- Fixes a rotary switch of up to 200 g to the back of a sheet panel and carries its 0.6 N m turning torque. Datum: shaft axis and the panel's back face.
- Panel: 1 to 2.5 mm thick, four 4.5 mm holes on a 36 mm square, 12 mm centre hole. M4 screws come through from the front and reach at least 3.5 mm behind it.
- A 5 mm square shaft turns through the centre.
- Two countersunk M3 screws, 15.3 mm either side of the axis, hold the switch's body to the plate. Their heads must not keep the plate off the panel.
- The body behind is 38.5 mm across and bears flat on the plate.
- The earthed panel must earth those screws through the plate.
- Room: 55 x 55 mm.
- Made 100,000 times a year, for dry cabinets.

Threads that fix, earth and carry torque point to steel: DC01, 2 mm thick, stamped in a progressive die and zinc plated.

The plate is 46 mm square, so the M4 centres lie 5 mm from its edges. Two millimetres alone would give under three turns of M4. Collars drawn 1.2 mm to the rear make 3.2 mm, about 4.5 turns, and the shortest screw reach of 3.5 mm fills them. They point away from the panel and stand 3.2 mm clear of the round body.

The two tie holes are 3.4 mm, countersunk to 6.3 mm from the panel side. The countersinks are 1.45 mm deep and fit within the sheet, so the heads end flush and the plate lies flat on the panel. That contact also earths the screws, if the panel's back is bare metal. On a painted panel a flat plate would leave them unearthed, so four sharp teeth, 0.3 mm high, are coined on its front, each 4.5 mm from the centre of an M4 hole. Cabinet paint is usually up to 0.12 mm thick, which leaves 0.18 mm of tooth to reach the metal.

A tooth is 0.6 mm across at its root, or 0.28 mm². Mild steel yields to a point at about 1,000 N/mm², so some 280 N beds the tooth fully. The tooth is mild steel too, so it partly flattens as it sinks, at about the same force. An M4 screw tightened to 0.5 N m pulls about 0.5 / (0.2 x 0.004) = 625 N, so the plate still comes down flat. Before the teeth sink, they and the collars take up 0.3 + 3.2 = 3.5 mm, which the shortest screw just reaches.

The M4 heads press on the switch's plastic base in front of the panel, and plastic creeps. The earth's resistance must therefore be measured on a painted panel, both new and after ageing in heat.

An 11.5 mm centre hole gives the shaft ample room.

The part in FreeCAD (millimetres):

```python
"""Mounting plate. Its rear face is z = 0; the panel's back face, the brief's datum, lies on its front at z = 2."""

import FreeCAD as App
import Part
from FreeCAD import Vector

NECK_HOLE = 11.5
FIX_PITCH = 36
FIX_THREAD = 4
FIX_COLLAR = 1.2
TOOTH_X, TOOTH_H = 13.5, 0.3  # beside the M4 holes, where the screws press hardest
MOUNT_W, MOUNT_T, MOUNT_CORNER, MOUNT_HOLE, MOUNT_SINK = 46, 2, 4, 3.4, 6.3
TIE_X = 15.3
TIES = [(TIE_X, 0), (-TIE_X, 0)]
DOWN = Vector(0, 0, -1)

plate = Part.makeBox(MOUNT_W, MOUNT_W, MOUNT_T, Vector(-MOUNT_W / 2, -MOUNT_W / 2, 0))
corners = [e for e in plate.Edges if e.BoundBox.ZLength > MOUNT_T / 2]
plate = plate.makeFillet(MOUNT_CORNER, corners)

collars = []
holes = [Part.makeCylinder(NECK_HOLE / 2, MOUNT_T + 2, Vector(0, 0, -1))]
for x in (-FIX_PITCH / 2, FIX_PITCH / 2):  # tapped collars
    for y in (-FIX_PITCH / 2, FIX_PITCH / 2):
        collars.append(Part.makeCylinder((FIX_THREAD + MOUNT_T) / 2, FIX_COLLAR, Vector(x, y, 0), DOWN))
        holes.append(Part.makeCylinder(FIX_THREAD / 2, FIX_COLLAR + MOUNT_T + 2, Vector(x, y, -FIX_COLLAR - 1)))

sinks = []
for x, y in TIES:
    holes.append(Part.makeCylinder(MOUNT_HOLE / 2, MOUNT_T + 2, Vector(x, y, -1)))
    # 90 degree countersink: as deep as its radius
    sinks.append(Part.makeCone(MOUNT_SINK / 2, 0, MOUNT_SINK / 2, Vector(x, y, MOUNT_T), DOWN))

# Sharp teeth cut through the panel's paint to earth the plate, and sink in until it lies flat
teeth = [Part.makeCone(TOOTH_H, 0, TOOTH_H, Vector(x, y, MOUNT_T))
         for x in (-TOOTH_X, TOOTH_X) for y in (-FIX_PITCH / 2, FIX_PITCH / 2)]

plate = plate.multiFuse(collars + teeth).removeSplitter()
result = plate.cut(holes).cut(sinks)
Part.show(result)
```
